- The cabinet's two cables plug in at the back of a welding robot's base. This part closes the box there and carries both sockets.
- Datum: floor is Z0, the robot's middle plane is Y0.
- Box opening: Y−67 to Y67, Z9 to Z123. The milled face round it spans Y±83, Z0 to Z130.
- Threads in the box: M4 at Y±74 and Z16, 66 and 116.
- Each socket: body 33×64 mm through the wall, flange 43×93 mm outside, four M4 screws at ±16 and ±41.5 mm from its centre. They reach 4 mm past the flange. Locking levers make it 48 mm wide.
- Fitters push and pull the plugs by hand; dust and spatter around.
- 1,000 robots a year, one each.

A flat plate does the job, and laser cutting needs no tool at this volume. The pull on the plugs goes through eight small threads, so I choose mild steel, 4.76 mm thick. The socket screws grip 4 mm of it, nearly six turns, and end inside the plate. Powder coating protects it.

The plate is 162 × 124 mm. It overlaps the opening by 14 mm at the sides, where the six fixing screws sit, and by 5 mm above and below.

The sockets stand upright side by side, 64 mm apart, at Z64. This leaves 16 mm between their levers. Each window is 35 × 66 mm with 3 mm corners, 1 mm larger than the socket's body all round, so the threads and not the window set the socket's place. The flange covers the gap.

The part in CadQuery (millimetres):

```python
"""Connector plate, drawn flat: X runs along the robot's -Y, Y is the height above the floor, and Z runs outward from the box's milled face."""

import cadquery as cq

PLATE_SHEET = 4.76
CLEAR = {3: 3.4, 4: 4.5, 5: 5.5, 6: 6.6, 8: 9, 10: 11, 16: 18}
REAR_PLATE = (-81, 81, 4, 128, 6)  # x0, x1, y0, y1, corner radius
REAR_SCREWS = [(y, z) for y in (-74, 74) for z in (16, 66, 116)]
SOCKETS = [(-32, 64), (32, 64)]
SOCKET_WINDOW, SOCKET_SCREWS = (35, 66), [(u, v) for u in (-16, 16) for v in (-41.5, 41.5)]  # size 10B housing
SOCKET_TAPS = [(u + y, v + z) for y, z in SOCKETS for u, v in SOCKET_SCREWS]

x0, x1, y0, y1, corner = REAR_PLATE

windows = (
    cq.Workplane("XY")
    .pushPoints(SOCKETS)
    .rect(*SOCKET_WINDOW)
    .extrude(PLATE_SHEET)
    .edges("|Z")
    .fillet(3)
)

plate = (
    cq.Workplane("XY")
    .center((x0 + x1) / 2, (y0 + y1) / 2)
    .rect(x1 - x0, y1 - y0)
    .extrude(PLATE_SHEET)
    .edges("|Z")
    .fillet(corner)
    .faces(">Z")
    .workplane(origin=(0, 0, 0))
    .pushPoints(REAR_SCREWS)
    .hole(CLEAR[4])
    .faces(">Z")
    .workplane(origin=(0, 0, 0))
    .pushPoints(SOCKET_TAPS)
    .hole(4)
    .cut(windows)
)

result = plate
```
